One hull of a small solar boat holds its power supply on a carrier that students fit from above through a hatch, whose opening is 129 mm long and 155 mm wide; ten are needed a year. It rests on four M3 inserts, 110 mm apart along the hull and 60 mm across, in posts that rise 28 mm from the hull's floor, in a bay about 160 mm long and 140 mm wide. It carries a battery pack 69 x 56 x 38 mm of 0.29 kg, held down by a flat strap with M3 screws 72 mm apart and a pad that needs 2 mm above the pack. A charger board, 28 x 48 mm with holes 21 x 41 mm apart, has solder joints underneath. A terminal block has screws 36 mm apart, and a fuse holder has one. The boat gets knocked about, to 10 g. The bay is dry but may sweat.

Posts, a fence and screw bosses at several heights suit one sintered piece in PA12, built upright, better than a plate with loose spacers.

The base is 120 x 104 x 2.5 mm, with 3.4 mm holes over the hull's inserts. A fence 10 mm high and 2 mm thick surrounds the pack with 0.5 mm to spare on each side, and takes the 28 N that it pushes with at 10 g. The fence is closed, and over an unbroken base it could hold sweat that runs off the pack up to 10 mm deep round its foot. So the base has a 4 mm drain hole in each inner corner of the fence, which lets the sweat drip to the hull's floor. The pack's long edges are rounded to 9 mm, and stay more than 1 mm above the holes, so it doesn't cover them. Two posts, 9 mm across, rise 40 mm from the base. That is the pack's 38 mm plus 2 mm, so the strap seats on the posts and the pad is squeezed by a set amount however hard the screws are turned. Their tops have holes for M3 inserts, whose threads outlast bare nylon when packs are changed.

The charger stands on four 6 mm posts that keep its solder joints off the base. The fuse and terminal screws cut their own threads. The base is too thin for that, so 5 mm bosses hang under it there.

The model, in OpenSCAD:

```openscad
// Battery tray.

$fn = 96;
eps = 0.01;

PORT = -1;
STARBOARD = 1;
SIDES = [PORT, STARBOARD];
M3_CLEAR = 3.4;
M3_INSERT = 4;
INSERT_HOLE_L = 9;
// for thread-forming screws of 2.9 and 2.2
PILOT = 2.3;
SMALL_PILOT = 1.7;
BOSS_D = 9;
GASKET_GAP = 2;
BAY_HOLES = [110, 60];
TRAY = [120, 104];
TRAY_T = 2.5;
BATTERY = [69, 56, 38];
BATTERY_X = -13;
DRAIN_D = 4;  // in the fence's inner corners, under the pack's rounded edges
STRAP_SCREWS = 72;
CHARGER_X = 41;
CHARGER_SCREWS = [21, 41];
CHARGER_LIFT = 6;
FUSE_AT = [28, 43];
TERMINAL_AT = [24, -43];
TERMINAL_SCREWS = 36;
FENCE_H = 10;
EAR_BOSS_H = 5;

function grid(size) = [for (x = [-1, 1], y = [-1, 1]) [x * size[0] / 2, y * size[1] / 2]];

STRAP_Z = TRAY_T + BATTERY[2] + GASKET_GAP;
STRAP_POSTS = [for (side = SIDES) [BATTERY_X, side * STRAP_SCREWS / 2]];
CHARGER_POSTS = [for (p = grid(CHARGER_SCREWS)) [CHARGER_X + p[0], p[1]]];
EAR_SCREWS = [
    for (side = SIDES) [TERMINAL_AT[0] + side * TERMINAL_SCREWS / 2, TERMINAL_AT[1]],
    [FUSE_AT[0] - 18, FUSE_AT[1]]
];

module at(places) {
    for (p = places) translate(p) children();
}

module rounded_rectangle(x, y, r) {
    offset(r = r) square([x - 2 * r, y - 2 * r], center = true);
}

module plate() {
    linear_extrude(TRAY_T) difference() {
        rounded_rectangle(TRAY[0], TRAY[1], 8);
        at(grid(BAY_HOLES)) circle(d = M3_CLEAR);
        translate([BATTERY_X, 0])
            at(grid([BATTERY[0] - DRAIN_D, BATTERY[1] - DRAIN_D])) circle(d = DRAIN_D);
    }
}

module fence() {
    translate([BATTERY_X, 0, TRAY_T]) linear_extrude(FENCE_H) difference() {
        rounded_rectangle(BATTERY[0] + 5, BATTERY[1] + 5, 4);
        rounded_rectangle(BATTERY[0] + 1, BATTERY[1] + 1, 2);
    }
}

difference() {
    union() {
        plate();
        fence();
        at(STRAP_POSTS) cylinder(d = BOSS_D, h = STRAP_Z);
        at(CHARGER_POSTS) cylinder(d = 6, h = TRAY_T + CHARGER_LIFT);
        at(EAR_SCREWS) translate([0, 0, -EAR_BOSS_H]) cylinder(r = 3.5, h = EAR_BOSS_H + TRAY_T);
    }
    at(STRAP_POSTS) translate([0, 0, STRAP_Z - INSERT_HOLE_L])
        cylinder(d = M3_INSERT, h = INSERT_HOLE_L + eps);
    at(CHARGER_POSTS) translate([0, 0, -eps])
        cylinder(d = SMALL_PILOT, h = TRAY_T + CHARGER_LIFT + 2 * eps);
    at(EAR_SCREWS) translate([0, 0, -EAR_BOSS_H - eps])
        cylinder(d = PILOT, h = EAR_BOSS_H + TRAY_T + 2 * eps);
}
```
